- Covers a slurry tank and carries its pump and strainer. Once a week it is lifted off with both, without tools.
- Datum: middle of the tank's rim, x to the right, y to the rear.
- Tank: 270 mm in x, 260 mm in y. Flanges 22 mm wide stand out at front and rear, with 6.6 mm holes at x ±110, y ±142. It stands loose on a shelf between stops 12.7 mm high, and comes out to the rear, where the shelf ends at y = 150.
- Pump: hangs at (-58, 0). Its body is 96 mm across under a 130 mm flange, which has four holes for M6 on a 115 mm circle, on the diagonals.
- Strainer: a basket of 88 mm with a 98 mm rim, under a drain spout at (80.3, -75). The spout ends 94 mm above the tank's rim, and the body of its valve 122 mm above it. The valve's tail for the waste hose runs back to y = 35, 136 mm above the rim.
- Stirring pipe: 9.5 mm, passes down at (-58, 88), to 168 mm below the rim. It hangs on the pump and comes off with it.
- Load: about 5 kg, or 50 N.
- Alumina slurry in water, pH 8 to 10, splashes it constantly.
- 60 a year.

The bridge has to hold three things in place over a tank, yet come away by hand. A flat plate does this, laser-cut from 304, which the slurry doesn't rust.

At 270 × 304 mm it covers the tank and both flanges, so splashes stay inside. It isn't screwed down. Four M6 screws sit in threads of the plate itself, and their tips stand out below and drop into the flanges' holes as locating pins.

It doesn't lift straight off under the drain. The stirring pipe must rise 168 mm to clear the rim, but the valve's body stops the plate after 122 - 6.35 = 115 mm. So the tank, some 20 kg with its 8 litres, is first lifted over its stops and carried out to the rear, clear of the valve, and set down on the floor. It can't stay on the shelf: to clear the valve's tail the plate must move 152 + 35 = 187 mm, and the tank's middle would then be 37 mm past the shelf's end, so that it tips off. On the floor the bridge comes off by hand.

Those threads, and the four for the pump, set the thickness: 6.35 mm gives an M6 screw a full diameter of thread without nuts. For 50 N alone much less would do.

The pump's hole is 100 mm, so the 96 mm body passes with 2 mm all round and the flange still rests on 15 mm of plate. The strainer's hole is 88.6 mm: the basket drops in, and its rim holds it. The stirring pipe has an 11 mm hole and doesn't touch.

The part in build123d (millimetres):

```python
"""Pump bridge. Lies on the tank with pump and strainer, and lifts off; the tips of its four screws are its locating pins."""

import math
from build123d import *

PLATE_6 = 6.35
DRAIN_R = 361
DRAIN_ANGLE = 14
STRAINER_D = 88
DIVERTER_Y = 585
TANK_AT = (270, 660)
TANK_W = 270
TANK_D = 260
PUMP_X = -58
PUMP_BOLT_R = 57.5
PUMP_OUTLET = (0, 70, 28)
PUMP_HOLE = 100
TANK_FLANGE = 22
TANK_SCREWS = (220, 284)
BYPASS_L = 36
CLEAR = {3: 3.4, 4: 4.5, 5: 5.5, 6: 6.6, 8: 9, 10: 11, 12: 13.5}
UP = (0, 0, 1)
DOWN = (0, 0, -1)
UNDER = (Align.CENTER, Align.CENTER, Align.MAX)


def polar(r, angle):
    return r * math.cos(math.radians(angle)), r * math.sin(math.radians(angle))


def circle_of(r, count, start=0, z=0, centre=(0, 0)):
    return [(centre[0] + x, centre[1] + y, z) for x, y in (polar(r, start + 360 * k / count) for k in range(count))]


def square_of(r, z=0, centre=(0, 0)):
    """Four places on the diagonals."""
    return circle_of(r, 4, 45, z, centre)


def corners(w, d, z=0):
    return [(sx * w / 2, sy * d / 2, z) for sx in (-1, 1) for sy in (-1, 1)]


def outline(points):
    """A face through (x, y) or (x, y, corner radius), looking along +z."""
    runs = []
    for before, point, after in zip([points[-1], *points], points, [*points[1:], points[0]]):
        p = Vector(*point[:2])
        if len(point) < 3:
            runs.append([p])
            continue
        a, b = (Vector(*before[:2]) - p).normalized(), (Vector(*after[:2]) - p).normalized()
        half = math.acos(a.dot(b)) / 2
        leg = point[2] / math.tan(half)
        runs.append([p + a * leg, p + (a + b).normalized() * (point[2] / math.sin(half) - point[2]), p + b * leg])
    edges = []
    for run, following in zip(runs, [*runs[1:], runs[0]]):
        if len(run) == 3:
            edges.append(Edge.make_three_point_arc(*run))
        if (following[0] - run[-1]).length > 1e-6:
            edges.append(Edge.make_line(run[-1], following[0]))
    face = Face(Wire(edges))
    return face if face.normal_at().Z > 0 else -face


def oblong(w, h, r=0, at=(0, 0, 0)):
    return Pos(*at) * outline([(x * w / 2, y * h / 2, r)[: 3 if r else 2] for x, y in ((1, -1), (1, 1), (-1, 1), (-1, -1))])


def facing(point, way):
    """The place whose +z points against way: a screw placed so goes in along way."""
    return Plane(Vector(*point), z_dir=-Vector(*way)).location


def boss(places, d, long, way=UP, mode=Mode.ADD):
    with Locations(*[facing(p, way) for p in places]):
        Cylinder(d / 2, long, align=UNDER, mode=mode)


def drill(places, d, depth, way=DOWN):
    boss(places, d, depth, way, Mode.SUBTRACT)


DRAIN_AT = polar(DRAIN_R, DRAIN_ANGLE)
STRAINER_AT, STIRRER_AT = (DRAIN_AT[0] - TANK_AT[0], DIVERTER_Y - TANK_AT[1]), (PUMP_X, PUMP_OUTLET[1] + BYPASS_L / 2)

with BuildPart() as part:
    extrude(oblong(TANK_W, TANK_D + 2 * TANK_FLANGE, 5), PLATE_6)
    drill([(PUMP_X, 0)], PUMP_HOLE, PLATE_6, UP)
    drill(square_of(PUMP_BOLT_R, centre=(PUMP_X, 0)), 6, PLATE_6, UP)
    drill([STRAINER_AT], STRAINER_D + 0.6, PLATE_6, UP)
    drill([STIRRER_AT], CLEAR[10], PLATE_6, UP)
    drill(corners(*TANK_SCREWS), 6, PLATE_6, UP)

result = part.part
```
